Hospital carts are steered by a cast aluminium loop. The loop has a recess for a soft grip, to be designed. Sizes are in the loop's plane, y to the rear from its root; heights from the recess's floor.
- The recess runs round the rear of the loop as a U. Its outer walls stand at x = ±155 and y = 257, with 58 mm corner radii, and it ends at y = 150 on both sides. These sizes hold at the floor; the walls lean outward by 1 mm in 40 mm of height.
- The metal's top lies at 29 mm.
- Toward the hand opening the recess is open; the metal ends at x = ±142 and y = 240.
- At least 250 mm must stay free across the opening for two hands.
- Hands push and pull with up to 150 N, in gloves that may be wet.
- Disinfectant must not soak in.
- No screws; 100 a year.

Soft to hold yet closed to liquid points to integral-skin foam: the mould gives it a dense skin over a soft core. A sleeve cannot be pulled over a closed loop, so the grip is a U-shaped piece laid into the recess and glued.

It fills the recess with 0.1 mm to spare at the floor. It is 37 mm high, so it stands 8 mm above the metal. Inward it reaches past the metal by 5 mm at the sides and 8 mm at the rear. Palm and fingers then press on foam, not on an edge, and 274 mm stay free across the opening.

All sides taper in one direction, 0.7 mm over the first 30 mm, and the top is crowned in the last 7. The piece therefore leaves a plain cavity with a flat lid, which keeps the tool cheap for 100 a year.

The taper has a price: grip and recess walls lean apart, and at the metal's top the gap is 0.8 + 0.7 = 1.5 mm. Left open, this would be a groove 29 mm deep along the outer walls and the ends, where disinfectant would stand and reach the glue. Elastic sealant therefore fills it, about 12 cm³ a grip. A nozzle would not reach the bottom of so narrow a groove, so the sealant is laid on the grip's outer sides and ends before it goes in. From the recess's walls, the grip's foot, which is its widest part, would scrape it down into the glue. The surplus rises as the grip is pressed down, and is wiped flush with the metal, also where the groove's two ends open toward the hands.

CAD program (CadQuery, mm):

```python
"""Handle grip. The recess's floor lies at z = -10; x and y are the loop's."""

import cadquery as cq

GRIP_BED = -10


def section(z, by):
    """The grip's outline at height z, moved inward by a distance; the corners' arcs keep their centres."""
    outer, inner = 155 - by, 137 + by
    top, under, foot = 257 - by, 232 + by, 150 + by
    return (
        cq.Workplane("XY", origin=(0, 0, z))
        .moveTo(-(155 - 58), top)
        .lineTo(155 - 58, top)
        .tangentArcPoint((outer, 257 - 58), relative=False)
        # right leg
        .lineTo(outer, 150 + 6)
        .tangentArcPoint((155 - 6, foot), relative=False)
        .lineTo(137 + 6, foot)
        .tangentArcPoint((inner, 150 + 6), relative=False)
        .lineTo(inner, 232 - 42)
        .tangentArcPoint((137 - 42, under), relative=False)
        .lineTo(-(137 - 42), under)
        .tangentArcPoint((-inner, 232 - 42), relative=False)
        # left leg
        .lineTo(-inner, 150 + 6)
        .tangentArcPoint((-(137 + 6), foot), relative=False)
        .lineTo(-(155 - 6), foot)
        .tangentArcPoint((-outer, 150 + 6), relative=False)
        .lineTo(-outer, 257 - 58)
        .tangentArcPoint((-(155 - 58), top), relative=False)
        .close()
        .val()
    )


# The taper leaves 0.1 to 1.5 mm to the recess's walls, which elastic sealant fills.
levels = [(GRIP_BED, 0.1), (20, 0.8), (25, 2.5), (27, 5)]
grip = cq.Solid.makeLoft([section(z, by) for z, by in levels], True)

result = cq.Workplane(obj=grip)
```
